In the robot's twisting joints, this part lies between the reducer and the frame that holds belt and motor. It passes on 147 N m at peak.

Datum is the joint axis and your face toward the reducer. The reducer is 70 mm in diameter, with a 56 mm spigot 1.65 mm high and six M4 screws on a 62 mm circle, at 45, 90 and 135 degrees to either side of the line to the motor. Under the spigot goes an O-ring of 1.5 mm cord. The screws end in threads in the frame, on your far side. Two 5 mm dowels stand out of the frame on a 66 mm circle, at 67.5 and 247.5 degrees from that line, anticlockwise seen from the frame. Friction shims, 0.15 mm thick and with a coefficient of 0.6, lie on both faces.

The input shaft runs in a 22 by 7 mm bearing that starts 2 mm in from the datum face. The motor's axis is 52 mm away, and its four M3 screws on a 25 mm circle, two of them on the line to the joint axis, must be reached through your part. In the ankle another motor passes: beyond 69 mm from the axis, stay 3 mm back from the datum face. Eighteen a year.

Everything here depends on reducer and input bearing being in line, so I put both seats in one set-up on the mill. The plate is 7075, 10 mm thick.

That thickness adds up from the reducer's side: a 56 mm recess 2.7 mm deep, a bearing bore of 6.3 mm, and a 1 mm lip with a 19 mm hole that stops the bearing. Past its 0.15 mm shim the spigot fills 1.5 mm of the recess, and the remaining 1.2 squeezes the O-ring by a fifth. The bearing bore is 22.04 mm, for retaining compound.

The reducer's screws pass through plain holes and clamp plate and reducer to the frame together. With 3 kN a screw, friction holds 6 × 3,000 × 0.6 × 0.031 = 335 N m, over twice the peak. The dowels slip into 5.02 mm holes.

The outline is a teardrop of 38 and 21 mm radius round reducer and motor. Four 4.5 mm holes let the key through, and a step at the nose clears the ankle's other motor.

CAD program (CadQuery, mm):

```python
"""Twist plate."""

import math
import cadquery as cq

LEAD_IN = 0.5
GLUE_GAP = 0.04
PRESS = 0.02
DOWEL = 5  # the pins' diameter
PILOT, SPLINE_PCD, SPLINE_CLEAR = 56, 62, 4.5
SPLINE_ANGLES = (45, 90, 135, 225, 270, 315)  # none under the belt
PLATE = 10
RECESS = 2.7
INPUT_BEARING = 22
INPUT_LIP = 19
MOTOR_PCD = 25
MOTOR_SLIDE = 4.5  # the motor's M3 screws float in holes this wide in the frame, to set the belt; the key's holes in this plate match them
SPAN = 52.01  # from the reducer's axis to the motor, with a stock belt
FORK_EYE = 38
TWIST_NOSE = 21
TWIST_DOWELS = (66, 2, 67.5)
NOSE_STEP = (4, 3)  # lets the ankle's pitch motor pass


def polar(radius, angle, centre=(0, 0)):
    return centre[0] + radius * math.cos(math.radians(angle)), centre[1] + radius * math.sin(math.radians(angle))


def ring(pcd, count, start=0, centre=(0, 0)):
    return [polar(pcd / 2, start + 360 * k / count, centre) for k in range(count)]


motor = (SPAN, 0)
nose = SPAN + TWIST_NOSE
tangent = math.degrees(math.acos((FORK_EYE - TWIST_NOSE) / SPAN))

plate = (
    cq.Workplane("XY")
    .moveTo(*polar(FORK_EYE, tangent))
    .threePointArc((-FORK_EYE, 0), polar(FORK_EYE, -tangent))
    .lineTo(*polar(TWIST_NOSE, -tangent, motor))
    .threePointArc((nose, 0), polar(TWIST_NOSE, tangent, motor))
    .close()
    .extrude(PLATE)
    .faces(">Z")
    .workplane(origin=(0, 0, PLATE))
    .pushPoints([polar(SPLINE_PCD / 2, a) for a in SPLINE_ANGLES])
    .hole(SPLINE_CLEAR)
    # Reamed: a slip fit right through this plate.
    .pushPoints(ring(*TWIST_DOWELS))
    .hole(DOWEL + PRESS)
    # the key reaches the motor's screws through these
    .pushPoints(ring(MOTOR_PCD, 4, centre=motor))
    .hole(MOTOR_SLIDE)
)

# The reducer's pilot, the input bearing and its lip, from the reducer's side up
pilot, bearing, lip = PILOT / 2, (INPUT_BEARING + GLUE_GAP) / 2, INPUT_LIP / 2
seat = (
    cq.Workplane("XZ")
    .polyline([
        (0, 0),
        (pilot + LEAD_IN, 0),
        (pilot, LEAD_IN),
        (pilot, RECESS),
        (bearing + LEAD_IN, RECESS),
        (bearing, RECESS + LEAD_IN),
        (bearing, PLATE - 1),
        (lip, PLATE - 1),
        (lip, PLATE),
        (0, PLATE),
    ])
    .close()
    .revolve(360, (0, 0), (0, 1))
)

step = cq.Workplane("XY").box(NOSE_STEP[0], 2 * TWIST_NOSE, NOSE_STEP[1], centered=(False, True, False)).translate((nose - NOSE_STEP[0], 0, 0))

result = plate.cut(seat).cut(step)
```
